The gas channels of a laboratory vacuum pump are open at the top and must be sealed from each other and from the room, at anything from deep vacuum to 0.5 bar gauge, without the water and ethanol vapour in them touching the aluminium cover above. From a datum on the centreline at the body's front end, the 9 mm wide channels lie within x ±29 and y 4 to 238, each ringed by a bead 0.45 mm high and 1 mm wide; the cover is held 1.6 mm above the face that carries the beads by 7 mm round collars at x 35 (y 8, 83, 113, 190) and x −30 (y 23, 98, 158, 174, 233), and by bars of 2.2 × 30 mm, long side along y, at x 35 and −30 beside y 53, 128 and 203. The space under the cover is 88 mm wide and 242 mm long, and 2,000 pumps a year take one each.

Vapour must not reach the aluminium, so a cord round each channel would not do. I use one whole sheet, which is both the seal and the channels' roof. FKM suits water and ethanol, and a steel-rule die cuts the outline and all the openings from flat stock.

The sheet is 1.5 mm thick. It lies loose in the 1.6 mm gap, and only the beads press on it: they leave 1.15 mm, a squeeze of 23%. The screws' force therefore goes into narrow lines round the channels instead of the whole area. A 1 mm sheet would not even touch bead and cover together.

The holes for the collars are 7.5 mm and the slots for the bars 3.2 × 31 mm. That leaves 0.25 mm round each collar and 0.5 mm round each bar, so no rubber is caught under the hard stops, and the collars also locate the sheet. It measures 84 × 240 mm, which covers every bead and fits under the cover.

The model, in OpenSCAD:

```openscad
// Manifold gasket.

$fn = 96;

length = 242;
head_screws = [
    for (y = [8, 83, 113, 190]) [35, y],
    for (y = [23, 98, 158, 174, 233]) [-30, y]
];
stage_ys = [53, 128, 203];
gasket_t = 1.5;
stop_w = 2.2;
stop_l = 30;  // length of the bars on which the cover bears
manifold_w = 82;
collar_d = 7;
stops = [
    for (x = [head_screws[0][0], head_screws[len(head_screws) - 1][0]], y = stage_ys) [x, y]
];
gasket_size = [manifold_w + 2, length - 2];
gasket_corner = 3;
gasket_hole_d = collar_d + 0.5;

module rounded_rectangle(size, r) {
    offset(r = r)
        square([size[0] - 2 * r, size[1] - 2 * r], center = true);
}

module gasket() {
    linear_extrude(height = gasket_t)
        difference() {
            translate([0, length / 2])
                rounded_rectangle(gasket_size, gasket_corner);
            for (p = head_screws)
                translate(p)
                    circle(d = gasket_hole_d);
            for (p = stops)
                translate(p)
                    rounded_rectangle([stop_w + 1, stop_l + 1], 0.5);
        }
}

gasket();
```
